- Presses a wire of 0.2 to 4 mm² (up to 2.26 mm thick) on a copper contact face, and holds it against a 60 N pull upward.
- Datum, mm, left clamp: x from the block's middle, y from its open side, z up.
- Contact face: x −20.25, up to z 26.3. The wire comes down along it. On the open side a copper side flange, its inner face at y 1.05, joins it in a fold of 0.75 mm inner radius.
- Anchor: a copper lug with its outer face at x −13.25, top z 20.9. At its foot is a window through the bar (z 16.9 to 17.8), 1.6 wide round y 2.9, with steps at x −13.6.
- Room: x −20.25 to −10.5, y 1.2 to 4.6, roof z 29.15. A fixed boss stands round x −12.6, z 24.9 to 28.4.
- Release: a plastic nose comes down at x −15.5 from z 26.6, through 2.3, with 40 N at most. The clamp must then pass the thickest wire, and close again afterwards.
- A second one serves the right clamp, turned half a turn: 4,000,000 a year.

A wide swing in a small room calls for a long, thin strip. This one is stainless spring steel 301, 0.3 x 3.3 mm and about 23 mm long when flat. It rises from the lug, turns round the boss in a bow of 1.7 mm inner radius, and slopes down to the contact face. At 0.4 mm it would be 2.4 times as stiff, and the release force would rise with it.

At rest the tip slopes 40° below level. A 4 mm² wire swings it about 27° further, so the edge meets the wire at 23° and bites when the wire is pulled.

The tail has a 1.5 mm tongue that stands in the window, between lug and steps. It is centred on the width, so one shape serves both clamps.

The strip is stamped and formed on a multi-slide, with knees of 1.2 mm inner radius. It is overbent and then preset, which gives the preload. Force and return are to be tested.

CAD program (CadQuery, mm):

```python
"""Spring."""

from math import cos, radians, sin
import cadquery as cq

BAR_T = 0.9
BAR_Z = 16.9
BAR_TOP = BAR_Z + BAR_T
CONTACT_X = 20.25
LUG_X = 13.25
LUG_FOOT_W = 1.6
SPRING_T = 0.3  # thin enough to close again after the stroke
SPRING_W = 3.3  # fills the pocket from side flange to back wall
BOW_X, BOW_Z, BOW_R, KNEE_R = -12.65, 26.95, 1.7, 1.2
LEG_SLOPE, LEG_Z, LEG_FLAT = 60, 26.2, 0.6
TIP_SLOPE = 40
TIP_R = 0.6  # the corners of the edge clear the fold of the side flange
TONGUE_W = LUG_FOOT_W - 0.1
TONGUE_L = BAR_T - 0.05
TAIL = (-LUG_X - SPRING_T / 2 - BOW_X, BAR_TOP - TONGUE_L - BOW_Z)  # from the centre of the bow


def spring_runs():
    """The strip from tail to tip as (straight, turn to the left, inner radius); the origin is the centre of the bow."""
    knee, bow, slope, tip = KNEE_R + SPRING_T / 2, BOW_R + SPRING_T / 2, radians(LEG_SLOPE), radians(TIP_SLOPE)
    support = (-TAIL[0] + bow * sin(slope) - knee * (1 - sin(slope))) / cos(slope)
    tail = -TAIL[1] - (knee + bow) * cos(slope) - support * sin(slope)
    leg = (BOW_Z - LEG_Z + bow * cos(slope) - knee * (1 - cos(slope))) / sin(slope)
    reach = (bow + knee) * sin(slope) + leg * cos(slope) + LEG_FLAT + (knee + SPRING_T / 2) * sin(tip)
    return [(tail, LEG_SLOPE - 90, KNEE_R), (support, 180, BOW_R), (leg, -LEG_SLOPE, KNEE_R), (LEG_FLAT, TIP_SLOPE, KNEE_R),
            ((CONTACT_X + BOW_X - reach) / cos(tip), 0, 0)]


def bend(outline, heading, turn, radius):
    """Carry the outline round a bend, along the right-hand side of the strip."""
    if not turn:
        return outline
    side_radius = radius + SPRING_T if turn > 0 else radius
    chord = 2 * side_radius * sin(radians(abs(turn) / 2))
    direction = radians(heading + turn / 2)
    return outline.tangentArcPoint((chord * cos(direction), chord * sin(direction)))


# up one side of the strip, across the tip and back down the other side
outline, heading = cq.Workplane("XZ").moveTo(TAIL[0] + SPRING_T / 2, TAIL[1]), 90
for straight, turn, radius in spring_runs():
    outline = bend(outline.polarLine(straight, heading), heading, turn, radius)
    heading += turn
outline = outline.polarLine(SPRING_T, heading + 90)
heading += 180
for straight, turn, radius in reversed(spring_runs()):
    outline = bend(outline, heading, -turn, radius)
    heading -= turn
    outline = outline.polarLine(straight, heading)

spring = (
    outline.close()
    .extrude(SPRING_W / 2, both=True)
    .edges()
    .filter(lambda e: abs(e.Length() - SPRING_T) < 0.001 and e.Center().x < BOW_X / 2)
    .fillet(TIP_R)
)

# the tail narrows to a tongue
shoulders = (
    cq.Workplane("XY", origin=(TAIL[0], 0, TAIL[1]))
    .pushPoints([(0, side * (SPRING_W + TONGUE_W) / 2) for side in (-1, 1)])
    .box(2 * SPRING_T, SPRING_W, 2 * TONGUE_L)
)

result = spring.cut(shoulders)
```
